The retracted position of an air cylinder's moving yoke is set by one screw in the fixed body. The user turns it with the yoke run out.

Distances are forward from the body's front face:
- The body has an M4 thread, 18 mm deep.
- An M4 lock nut, 2 mm thick and 7 mm across flats, jams against the face.
- The yoke carries a rubber pad with a 10 mm nose, in a recess 13 mm across whose rim stops at 6 mm. At the full return the pad must be met at 7 mm.
- The pad bulges when struck and must not fold around the screw.

The stop must move out by 10 mm from there and still bear 1,300 N. Indoor air, occasional damp. We need 5,000 a year.

Three diameters do three jobs, and all come from one bar of stainless 303. The piece is turned and threaded, and then the hexagon is milled.

The head is a flat disc 12 mm across and 1.5 mm thick. It covers the 10 mm nose with room for the bulge, and clears the 13 mm recess by 0.5 mm all round. Behind it sits a hexagon 2 mm high and 7 mm across flats, so one size of thin spanner fits screw and nut.

Screwed home, the hexagon stands 3.5 mm off the body, which leaves 1.5 mm beyond the 2 mm nut. The M4 shank is 20 mm long, so 16.5 mm lies in the body at home and 6.5 mm at the far setting. The blow gives 1,300 / 8.78 = 148 MPa on the thread's stress area. A 0.5 mm chamfer starts the thread.

The part in CadQuery (millimetres):

```python
"""Adjusting screw. The shank hangs from z = 0; above it stand the hexagon and the head that meets the stop pad."""

import math

import cadquery as cq

EDGE = 0.1  # broken edges
STOP_M, STOP_L, STOP_AF, STOP_HEX_H = 4, 20, 7, 2  # the hexagon takes the same spanner as the lock nut
STOP_HEAD_D, STOP_HEAD_H = 12, 1.5  # flat head that covers the squeezed pad
STOP_TIP = 0.5

hexagon = cq.Workplane("XY").polygon(6, STOP_AF / math.cos(math.pi / 6)).extrude(STOP_HEX_H)
head = (
    cq.Workplane("XY", origin=(0, 0, STOP_HEX_H))
    .circle(STOP_HEAD_D / 2)
    .extrude(STOP_HEAD_H)
    .edges("%CIRCLE")
    .chamfer(EDGE)
)
shank = (
    cq.Workplane("XY")
    .circle(STOP_M / 2)
    .extrude(-STOP_L)
    .faces("<Z")
    .edges()
    .chamfer(STOP_TIP)
)
screw = hexagon.union(head).union(shank)

result = screw
```
